A servo's last wheel and its output shaft deliver 0.40 N m in a stall, with a push rod pulling 24 N sideways at height 19.5 (millimetres above the part's lower end). Below, it runs on a fixed 5.3 stub reaching 2.6, with a thrust step 0.2 under the part, and turns a potentiometer shaft, which is 3.2 across, ends at 5.3 and has a flat 1.15 off centre that faces midway between the stops at neutral; a 6 x 10 x 2.5 ball bearing sits at 9.9 to 12.4, and a horn with the standard 25-tooth, 5.9 spline at 13.8 to 17.0, held by a 2.6 tapping screw reaching down to 9.9. A glass-filled pinion (16 teeth, module 0.4, shift +0.1, teeth thinned by 0.08) drives it from 11.4 away at 1.7 to 6.4, with a gear 14.6 across above it on the same axis, at 6.4 to 9.5; room for the wheel is 8.7 in radius, and fixed ribs at heights 6.4 to 10.1, from radius 5.3 outward, must stop it 95 degrees each way; 200,000 a year.

Wheel, shaft and stop are one acetal moulding, so no joint between them can slip or add play.

The centres give 41 teeth. Their tips reach 8.56, close to the 8.7 limit, and the face is 4.5 for a tooth load of 0.40 / 0.0082 = 49 N. At the spline's root, 5.4 across with a 2.6 thread inside, the shear is about 14 MPa.

The lower bore has 0.05 of play on the stub. The bearing seat is 6.03, a light press, under which a 7.0 shoulder carries the ring. The potentiometer's socket has a flared mouth and three ribs that crush by 0.04, so no play reaches the measurement.

A lug 3 wide and 7 in radius rises from the wheel to meet the ribs. The wheel is dished 2.6 deep to avoid thick plastic. A small well across the hub's lower face hides the gate.

CAD program (CadQuery, mm):

```python
"""Output gear."""

from math import acos, cos, pi, radians, sin, tan
import cadquery as cq

DRAFT = 0.5
FIT = 0.05  # play a side in the potentiometer's socket
LEAD_IN, INSIDE_R = 0.3, 0.3
LUG_Z = 26.5
DEDENDUM = 1.2
# Module, pinion teeth, wheel teeth, profile shift (plus on the pinion, minus on the wheel), thinning of the pinion's teeth, backlash, dedendum; the last four in modules
MESH_4 = (0.4, 16, 41, 0.1, 0.2, 0.1, DEDENDUM)  # root stress of pinion / wheel in a stall: 63 / 41 MPa; the glass-filled pinion gives up thickness to the acetal wheel
PRESSURE_ANGLE = 20
ROOT_ROUND = 0.36  # in modules; the round root meets the flank so high up
GATE_WELL_W, GATE_WELL_DEPTH = 1.6, 0.5  # keeps the stub of a pin gate below the running face
OUTPUT_Z, OUTPUT_HUB_D, OUTPUT_HUB_H, OUTPUT_FACE, OUTPUT_FLOAT = 24.5, 7.8, 1.6, 4.5, 0.2
OUTPUT_DISH_D, OUTPUT_DISH_DEPTH = 13.0, 2.6
SHOULDER_D = 7.0
JOURNAL_D = 6.03
BEARING_W = 2.5
BEARING_Z = 34.4
STOP_W, STOP_R, STOP_H = 3.0, 7.0, 3.0
SPLINE_TEETH, SPLINE_D, SPLINE_ROOT_D, SPLINE_L = 25, 5.9, 5.4, 3.6
SHAFT_TOP = LUG_Z + 15.0
HORN_SCREW_PILOT = 2.15
STUB_D = 5.3
STUB_Z = 27.1
STUB_PLAY = 0.05
STUB_DEPTH = STUB_Z + OUTPUT_FLOAT - OUTPUT_Z
POT_SHAFT_D = 3.2
POT_FLAT = 1.15
POT_KEY_L = 3.0
KEY_RIB_R, KEY_RIB_X, KEY_RIB_L, KEY_RIB_NOSE, KEY_CRUSH = 0.3, 0.65, 2.1, 0.6, 0.04


def level(z):
    return cq.Workplane("XY", origin=(0, 0, z))


def edges_at(piece, z):
    """The round edges that lie level at height z."""
    return piece.edges("%CIRCLE").filter(lambda e: abs(e.Center().z - z) < 0.01)


def narrowed(d, length):
    """The radius of a drafted hole of diameter d, `length` further in."""
    return d / 2 - length * tan(radians(DRAFT))


def cone(bottom_r, top_r, height, z=0.0):
    """A cone that stands at height z."""
    return cq.Workplane(obj=cq.Solid.makeCone(bottom_r, top_r, height, cq.Vector(0, 0, z)))


def teeth(plane, module, count, shift, thinning, dedendum):
    """The outline of involute spur teeth with round roots, the first on +x."""
    alpha = radians(PRESSURE_ANGLE)
    pitch = module * count / 2
    base, root, tip = pitch * cos(alpha), pitch + module * (shift - dedendum), pitch + module * (shift + 1)

    def half_angle(r):
        roll = acos(min(base / r, 1))
        return (pi / 2 + 2 * shift * tan(alpha) - thinning) / count + (tan(alpha) - alpha) - (tan(roll) - roll)

    def polar(r, angle):
        return r * cos(angle), r * sin(angle)

    foot = root + module * ROOT_ROUND
    radii, step = [foot + (tip - foot) * k / 6 for k in range(7)], 2 * pi / count
    outline = plane.moveTo(*polar(foot, -half_angle(foot)))
    for angle in (k * step for k in range(count)):
        rising = [polar(r, angle - half_angle(r)) for r in radii]
        falling = [polar(r, angle + half_angle(r)) for r in reversed(radii)]
        outline = (
            outline.spline(rising[1:], includeCurrent=True)
            .threePointArc(polar(tip, angle), falling[0])
            .spline(falling[1:], includeCurrent=True)
            .threePointArc(polar(root, angle + step / 2), polar(foot, angle + step - half_angle(foot)))
        )
    return outline.close()


def wheel_teeth(plane, mesh):
    return teeth(plane, mesh[0], mesh[2], -mesh[3], mesh[5] - mesh[4], mesh[6])


def serration():
    step = 2 * pi / SPLINE_TEETH
    tooth = [(SPLINE_ROOT_D, -0.4), (SPLINE_D, -0.1), (SPLINE_D, 0.1), (SPLINE_ROOT_D, 0.4)]
    return [(d / 2 * cos((k + f) * step), d / 2 * sin((k + f) * step)) for k in range(SPLINE_TEETH) for d, f in tooth]


def crush_rib(radius, length, nose):
    """A round rib that hangs from its origin and ends in a tapered nose, which is the lead-in."""
    return (
        cq.Workplane("XZ")
        .polyline([(0, 0), (0, -length - nose), (radius / 8, -length - nose), (radius, -length), (radius, 0)])
        .close()
        .revolve(360, (0, 0, 0), (0, 1, 0))
    )


def key_socket():
    """The socket for the potentiometer's shaft, its flat toward +y. Its mouth flares, and three crush ribs leave it no backlash."""
    rib, behind = crush_rib(KEY_RIB_R, KEY_RIB_L, KEY_RIB_NOSE), KEY_RIB_R - KEY_CRUSH
    r, flat = POT_SHAFT_D / 2 + FIT, POT_FLAT + FIT
    beyond_flat = (
        cq.Workplane("YZ")
        .polyline([(flat + LEAD_IN, 0), (POT_SHAFT_D, 0), (POT_SHAFT_D, POT_KEY_L), (flat, POT_KEY_L), (flat, LEAD_IN)])
        .close()
        .extrude(POT_SHAFT_D, both=True)
    )
    socket = (
        cq.Workplane("XZ")
        .polyline([(0, 0), (r + LEAD_IN, 0), (r, LEAD_IN), (r, POT_KEY_L), (0, POT_KEY_L)])
        .close()
        .revolve(360, (0, 0, 0), (0, 1, 0))
        .cut(beyond_flat)
    )
    for x, y in [(-KEY_RIB_X, POT_FLAT + behind), (KEY_RIB_X, POT_FLAT + behind), (0, -POT_SHAFT_D / 2 - behind)]:
        socket = socket.cut(rib.translate((x, y, POT_KEY_L)))
    return socket


top, wheel_top = SHAFT_TOP - OUTPUT_Z, OUTPUT_HUB_H + OUTPUT_FACE
web_top, shoulder, spline_foot = wheel_top - OUTPUT_DISH_DEPTH, BEARING_Z - OUTPUT_Z, top - SPLINE_L

# Hub, with a well for the gate across its thrust face
gear = (
    level(0)
    .circle(OUTPUT_HUB_D / 2)
    .extrude(OUTPUT_HUB_H)
    .cut(level(0).box(GATE_WELL_W, OUTPUT_HUB_D, GATE_WELL_DEPTH, centered=(True, False, False)))
    .union(wheel_teeth(level(OUTPUT_HUB_H), MESH_4).extrude(OUTPUT_FACE))
    .cut(level(web_top).circle(OUTPUT_DISH_D / 2).extrude(OUTPUT_DISH_DEPTH))
)

# Shaft: shoulder, bearing seat and spline
shaft = (
    cq.Workplane("XZ")
    .polyline([
        (0, web_top), (SHOULDER_D / 2 + FIT, web_top), (SHOULDER_D / 2, shoulder), (JOURNAL_D / 2, shoulder),
        (JOURNAL_D / 2, shoulder + BEARING_W), (SPLINE_D / 2 + 0.02, spline_foot), (0, spline_foot),
    ])
    .close()
    .revolve(360, (0, 0, 0), (0, 1, 0))
)
gear = edges_at(gear.union(shaft), web_top).fillet(2 * INSIDE_R)
spline = (
    level(spline_foot)
    .polyline(serration())
    .close()
    .extrude(SPLINE_L)
    .intersect(cone(SPLINE_D / 2 - LEAD_IN + SPLINE_L, SPLINE_D / 2 - LEAD_IN, SPLINE_L, spline_foot))
)
gear = gear.union(spline)

# Stop lug, on the side of the socket's flat; it points midway between the ribs at neutral
gear = gear.union(
    level(web_top).center(0, STOP_R / 2).rect(STOP_W, STOP_R).extrude(OUTPUT_DISH_DEPTH + STOP_H, taper=DRAFT)
)

# Plain bearing on the fixed stub, socket for the potentiometer, pilot for the horn screw
gear = (
    gear.cut(cone((STUB_D + STUB_PLAY) / 2, narrowed(STUB_D + STUB_PLAY, STUB_DEPTH), STUB_DEPTH))
    .cut(key_socket().translate((0, 0, STUB_DEPTH)))
    .cut(cone(narrowed(HORN_SCREW_PILOT, top - STUB_DEPTH), HORN_SCREW_PILOT / 2, top - STUB_DEPTH, STUB_DEPTH))
    .cut(cone(HORN_SCREW_PILOT / 2 - FIT, HORN_SCREW_PILOT / 2 + LEAD_IN, LEAD_IN, top - LEAD_IN))
)

result = gear
```
